An operator steers an underwater robot by one camera with a lamp on each side, and this part holds all three under the frame's front arch. The arch's beam is 60 mm deep front to back, and its flat underside is 270 mm long. Each lamp is 56 mm in diameter and the camera 46 mm; all are 48 mm long and must not stand out past the beam's front face, where they would be knocked off. Each has an M16 stud, 26 mm long, for a lock nut 19.6 mm high, and a lead that plugs into the stud's end. The heaviest weighs 0.3 kg. The company builds 20 robots a year.

With so little weight to carry, the studs and the room decide the shape. A flat plate of S235, 230 × 64 × 4 mm, is cut by laser and welded by its long edge to the beam's underside. Folded brackets would add work and gain nothing here.

The plate's front face sits 50 mm behind the beam's, so the 48 mm housings end 2 mm inside it. At 4 mm thick it leaves 22 mm of stud, enough for the whole lock nut and for the lead's plug behind it.

The three 16.5 mm holes are 80 mm apart, which leaves 29 mm between camera and lamps for fingers. They lie 34 mm below the beam, so the lamps clear it by 6 mm.

The part in build123d (millimetres):

```python
"""Lamp bar, from the middle of its rear face: +y is up, toward the beam, and +z is ahead. The holes lie 2 mm below the middle, so the upper long edge is the one to weld."""

from build123d import *

TUBE = 60
ARCH_Z = 810
LAMP_BAR = (230, 64, 4)
LAMP_Y = 80
LAMP_Z = 716
size = LAMP_BAR
radius = 4
holes = [(k * LAMP_Y, LAMP_Z - ARCH_Z + TUBE + LAMP_BAR[1] / 2) for k in (-1, 0, 1)]
d = 16.5

with BuildPart() as piece:
    with BuildSketch():
        RectangleRounded(size[0], size[1], radius)
        if holes:
            with Locations(*holes):
                Circle(d / 2, mode=Mode.SUBTRACT)
    extrude(amount=size[2])

result = piece.part
```
